Where the main cable harness comes up out of a robot's turning axis, it has to be gripped on the turret. Below this point it hangs free and twists by half a turn each way; above it, it must not turn at all.

The harness is 22 mm thick and lies in a split rubber block, 32 mm wide and 32.3 mm high where you hold it. The block has thicker lips at both ends, 20 mm apart, that should keep it from creeping. It rests on a pad left as cast, 82 × 24 mm, with two M6 threads 60 mm apart, centred on the harness.

The harness wears and is changed in the field, so the clamp must come off with one key and go back many times. Grease and spatter are about. One per robot, 1,500 a year.

The clamp is a hat-shaped strap of 2 mm DC01 sheet, 20 mm wide, so it fits exactly between the block's lips and the rubber can't creep out.

Inside it is 32 mm wide and 32 mm high. The rubber stands 0.3 mm higher, and the screws squeeze it onto the harness until the feet meet the pad. The grip is then the same each time it is refitted, however hard the screws are pulled.

The feet reach out to 76 mm overall and have 6.6 mm holes 60 mm apart. That leaves 5 mm between an M6 head and the bend, and 8 mm from the hole's centre to the edge. The strip is laser-cut and formed over a mandrel with an inside radius of 2 mm, one thickness. Zinc plating keeps off rust.

The part in CadQuery (millimetres):

```python
"""Turret saddle."""

import cadquery as cq

HARNESS_SPAN = 60
HARNESS_CUSHION = 32
CLEAR = 6.6  # M6

# Bent flat stock
thick = 2
wide = 20
x = HARNESS_SPAN / 2 + 8
inner = HARNESS_CUSHION / 2
outer = inner + thick
high = HARNESS_CUSHION

clamp = (
    cq.Workplane("XZ")
    .polyline([
        (-x, 0), (-inner, 0), (-inner, high), (inner, high), (inner, 0), (x, 0),
        (x, thick), (outer, thick), (outer, high + thick),
        (-outer, high + thick), (-outer, thick), (-x, thick),
    ])
    .close()
    .extrude(wide / 2, both=True)
)

# Bends, with an inside radius of one thickness
clamp = (
    clamp.edges("|Y")
    .filter(lambda e: abs(e.Center().x) < outer + 1 and thick / 2 < e.Center().z < high + thick / 2)
    .fillet(thick)
)
clamp = (
    clamp.edges("|Y")
    .filter(lambda e: abs(e.Center().x) < outer + 1 and not thick / 2 < e.Center().z < high + thick / 2)
    .fillet(2 * thick)
)

# Screw holes
result = (
    clamp.copyWorkplane(cq.Workplane("XY", origin=(0, 0, thick)))
    .pushPoints([(-HARNESS_SPAN / 2, 0), (HARNESS_SPAN / 2, 0)])
    .hole(CLEAR, thick)
)
```
